- Joins a robot's thin ABS hood to the flat ABS liner below it, so that the hood can be taken off the liner and put back many times.
- Datum: the outline of the robot's body at this height, a rounded shape about 545 mm wide.
- The hood's roof is 3 mm thick. Its underside is flat from 74 mm inside that outline, and lies 8 mm above the liner.
- The middle is taken by a raised console for the display, 165 mm to each side of the centre line.
- Eight M4 screws come up through the liner, on a line 85 mm inside the outline. No screw may show on top.
- Load: 50 N at the hood's front edge, when it is pushed or pulled open.
- 5 to 40 °C, wiped with detergent.
- 500 a year.

A 3 mm roof can't hold a thread, and no screw may pass through it. So the threads need a thicker carrier under the roof, stuck on from below.

The gap to the liner gives its thickness: 8 mm. That is also the length of a standard M4 heat-set insert, which stands being unscrewed again and again. Eight holes of 5.6 mm take these inserts, which are about 6.3 mm across their knurls. A 5 mm hole would be 0.6 mm too small: the insert would melt more plastic than its knurls can take up, and the rest would well up round it and hold the frame off the liner.

I make the carrier a closed ring that follows the outline, from 76 to 94 mm inside it. It starts 2 mm inside the flat part of the roof, and passes outside the console. The screw line runs down its middle, which leaves about 6 mm of plastic beside each hole. One ring also keeps all eight threads in position while the glue sets, where separate blocks would each need a jig.

It is routed from 8 mm ABS sheet and drilled, so 500 a year need no mould. A laser won't do: it chars ABS this thick, and the fumes hold hydrogen cyanide. The same plastic as the hood bonds well, and grows equally with heat.

The model, in build123d:

```python
"""Hood frame. It is drawn in the plane TOP, which rises 7 degrees toward the robot's front (+y).
The origin is on the centre line, about 23 mm inside the outline's rear end and 3 mm above the liner."""

import math
from bisect import bisect
from functools import cache
from build123d import *

SIDE_SEAM = 120  # y of the joint between the rear shells and the front shells
SIDE_DRAFT = 3
BODY_TOP = 1000
BODY_ROWS = [(150, 322, -260, 548), (400, 322, -258, 546), (600, 320, -253, 540), (780, 317, -244, 528), (880, 311, -232, 517),
             (1000, 295, -206, 495), (1090, 282, -188, 475), (1210, 262, -160, 446)]
REAR_FULLNESS = [(150, 0.76, 0.88), (600, 0.70, 0.88), (880, 0.66, 0.86), (1090, 0.58, 0.79), (1210, 0.56, 0.76)]  # z, across, along
FRONT_FULLNESS = [(150, 0.90, 0.89), (600, 0.85, 0.84), (1000, 0.80, 0.80), (1210, 0.79, 0.79)]
RIM_Z, RIM_Y, RIM_TILT = 1108, -165, 7  # the top face passes through this line and rises toward the front
RIM_STEP = 10
HOOD_WALL = 3
HOOD_CROWN = 8
LINER_Z = -8
LINER_T = 5
HOOD_FRAME, HOOD_SCREW_INSET = (76, 94), 85  # insets of the frame that is glued under the hood
SIDES = (-1, 1)


def curve(rows, x):
    """The other columns of a table at x, on a smooth curve through its rows."""
    k = min(max(bisect([r[0] for r in rows], x) - 1, 0), len(rows) - 2)
    a, b, before, after = rows[k], rows[k + 1], rows[max(k - 1, 0)], rows[min(k + 2, len(rows) - 1)]
    h = b[0] - a[0]
    t = (x - a[0]) / h
    return [(1 + 2 * t) * (1 - t) ** 2 * a[i] + t * t * (3 - 2 * t) * b[i] + h * t * (1 - t) * ((1 - t) * (b[i] - before[i]) / (b[0] - before[0]) - t * (after[i] - a[i]) / (after[0] - a[0])) for i in range(1, len(a))]


def plan(u, half, end, fullness, draft=0, inset=0):
    """A point of a plan outline: u runs from -1 (left side) through 0 (the end at y = end) to 1 (right side)."""
    t, depth = abs(u), end - SIDE_SEAM
    xs = (0, fullness[0] * half, half - abs(depth) * fullness[1] * math.tan(math.radians(draft)), half)
    ys = (end, end, SIDE_SEAM + fullness[1] * depth, SIDE_SEAM)
    x, y = ((1 - t) ** 3 * p[0] + 3 * t * (1 - t) ** 2 * p[1] + 3 * t * t * (1 - t) * p[2] + t ** 3 * p[3] for p in (xs, ys))
    dx, dy = ((1 - t) ** 2 * (p[1] - p[0]) + 2 * t * (1 - t) * (p[2] - p[1]) + t * t * (p[3] - p[2]) for p in (xs, ys))
    k = math.copysign(1, depth) * inset / math.hypot(dx, dy)
    return math.copysign(x + k * dy, u), y - k * dx


def body_plan(u, z, front=False, inset=0):
    half, rear, nose = curve(BODY_ROWS, z)
    return plan(u, half, nose if front else rear, curve(FRONT_FULLNESS if front else REAR_FULLNESS, z), SIDE_DRAFT, inset)


def around(s):
    """s runs once round from 0 (tail) over the right side (1) and the nose (2): the half that it lies in, and u there."""
    s = (s + 1) % 4 - 1
    return (False, s) if s <= 1 else (True, 2 - s)


def top_z(y, below=0):
    return RIM_Z + (y - RIM_Y) * math.tan(math.radians(RIM_TILT)) - below / math.cos(math.radians(RIM_TILT))


TOP = Plane(origin=(0, RIM_Y, RIM_Z), x_dir=(1, 0, 0), z_dir=(0, -math.sin(math.radians(RIM_TILT)), math.cos(math.radians(RIM_TILT))))


def rim_skin(s, inset, below, rise=1):
    """A point of the rim: inset from the body's wall, below the top face; rise runs from 0 under the rim's foot to 1 at that height."""
    front, u = around(s)
    z = RIM_Z
    for _ in range(8):
        x, y = body_plan(u, z, front, inset)
        z = (BODY_TOP - 12) * (1 - rise) + top_z(y, below) * rise
    return x, y, z


def rod(d, plane, a, b):
    return Solid.make_cylinder(d / 2, b - a, plane.offset(a))


XY = Plane.XY
CUT = Mode.SUBTRACT


def top_outline(inset, below=0, flat=TOP):
    """The rim's plan at an inset, as a face in the coordinates of a plane."""
    points = [flat.to_local_coords(Vector(rim_skin(4 * i / 64, inset, below))) for i in range(64)]
    return Face(Wire([Edge.make_spline([Vector(p.X, p.Y) for p in points], periodic=True)]))


def pad(face, plane, a, b, mode=Mode.ADD):
    """Extrudes a sketch from a to b along the normal of its plane, into the piece that is being built."""
    extrude(plane.offset(a) * face, b - a, dir=plane.z_dir, mode=mode)


def holes(d, points, plane=XY, a=-2000, b=2000):
    add([rod(d, Plane(plane.from_local_coords(p), z_dir=plane.z_dir), a, b) for p in points], mode=CUT)


HOOD_ROOF, LINER_TOP = HOOD_CROWN - HOOD_WALL, LINER_Z + LINER_T


def on_rim(s, inset):
    """A point of the rim's ledge, in the hood's coordinates."""
    return tuple(TOP.to_local_coords(Vector(rim_skin(s, inset, RIM_STEP))))[:2]


HOOD_SCREWS = [tuple(round(v) for v in on_rim(side * s, HOOD_SCREW_INSET)) for s in (0.25, 0.8, 1.3, 1.8) for side in SIDES]


@cache
def make_hood_frame():
    with BuildPart() as p:
        pad(top_outline(HOOD_FRAME[0], RIM_STEP) - top_outline(HOOD_FRAME[1], RIM_STEP), XY, LINER_TOP, HOOD_ROOF)
        holes(5.6, HOOD_SCREWS)  # for M4 heat-set inserts, 6.3 across their knurls
    return p.part


result = make_hood_frame()
```
